Four of these levers raise a 600 kg shelf on a flat warehouse robot. The rear pair turns a level pull into an equal lift. The front pair is turned by its tube, and lifts while it pulls the rear pair along.

The lever is welded to a 35 mm steel tube, which is its axis and the datum. Two 20 mm pins are pressed in, each 65 mm from the axis and 90° apart: one level with the axis at mid-stroke, the other straight below. The lever swings 27.5° each way for a 60 mm stroke. A chassis plate lies 86 mm below the axis. Along the tube there are 22 mm between the neighbouring link's bush and the chassis side, and the pin heads take 3 mm of them.

An even share of the load is 1.56 kN per lever. Design for 3.1 kN, since shelves are loaded unevenly. 4,000 a year.

The links pull beside the lever, 17 mm from the middle of its thickness. That twists the arms only a little, so the lever is a flat plate. I laser-cut it from 15.9 mm S355, which welds readily to the tube and fits the 19 mm that remain.

The eyes have a radius of 18 mm. The lower one therefore reaches 83 mm from the axis and passes the chassis plate with 3 mm to spare. The hub has a radius of 26 mm, and the arms widen towards it as the bending grows. At the hub's edge an arm is about 45 mm deep: 3,100 N × 39 mm / 5,500 mm³ = 22 MPa. The twist adds a shear of 3,100 N × 17 mm / 3,000 mm³ = 18 MPa. Together they stay below 40 MPa, and S355 yields at 355 MPa. A 16 mm radius eases the inner corner between the arms.

The centre hole is 0.3 mm over the tube, for easy fitting before welding. The laser cuts both pin seats 2 mm under size, and they are bored after welding, so that heat does not spoil their spacing. Zinc protects the finished assembly.

The model, in FreeCAD:

```python
"""Bell crank."""

import math
import FreeCAD as App
import Part
from FreeCAD import Vector

T16 = 15.88
LEAD_IN = 0.5


def polar(radius, angle, centre=Vector(0, 0, 0)):
    return centre + Vector(radius * math.cos(math.radians(angle)), radius * math.sin(math.radians(angle)), 0)


LEVER = 65
TUBE_D = 35
LEVER_HUB_R = 26
LEVER_EYE_R = 18
PIN_D = 20


def holes(points, diameter, depth=200, top=100):
    """Holes down from a face; through a plate if no face is named."""
    return [Part.makeCylinder(diameter / 2, depth, p + Vector(0, 0, top - depth)) for p in points]


def seats(points, diameter, thickness, lead_in=LEAD_IN, depth=200):
    """Reamed or bored holes in a plate, with a lead-in at the top."""
    cones = [
        Part.makeCone(diameter / 2, diameter / 2 + lead_in, lead_in, p + Vector(0, 0, thickness - lead_in))
        for p in points
    ]
    return holes(points, diameter, depth, thickness) + cones


def line(start, end):
    return Part.LineSegment(start, end).toShape()


def arc(radius, start, middle, end, centre=Vector(0, 0, 0)):
    return Part.Arc(polar(radius, start, centre), polar(radius, middle, centre), polar(radius, end, centre)).toShape()


angles = (180, 270)
fillet_r = 16

lean = 90 - math.degrees(math.asin((LEVER_HUB_R - LEVER_EYE_R) / LEVER))
a, b = angles
middle = (a + b) / 2
eye_a, eye_b = [polar(LEVER, angle) for angle in angles]

# The inner corner's fillet touches the facing sides of both arms
corner = polar((LEVER_HUB_R + fillet_r) / math.cos(math.radians(a + lean - middle)), middle)

profile = Part.Wire([
    arc(LEVER_HUB_R, b + lean, middle - 180, a - lean),
    line(polar(LEVER_HUB_R, a - lean), polar(LEVER_EYE_R, a - lean, eye_a)),
    arc(LEVER_EYE_R, a - lean, a, a + lean, eye_a),
    line(polar(LEVER_EYE_R, a + lean, eye_a), polar(fillet_r, a + lean - 180, corner)),
    arc(fillet_r, a + lean - 180, middle - 180, b - lean - 180, corner),
    line(polar(fillet_r, b - lean - 180, corner), polar(LEVER_EYE_R, b - lean, eye_b)),
    arc(LEVER_EYE_R, b - lean, b, b + lean, eye_b),
    line(polar(LEVER_EYE_R, b + lean, eye_b), polar(LEVER_HUB_R, b + lean)),
])
part = Part.Face(profile).extrude(Vector(0, 0, T16))

for tool in holes([Vector(0, 0, 0)], TUBE_D + 0.3) + seats([eye_a, eye_b], PIN_D, T16):
    part = part.cut(tool)

result = part
Part.show(result)
```
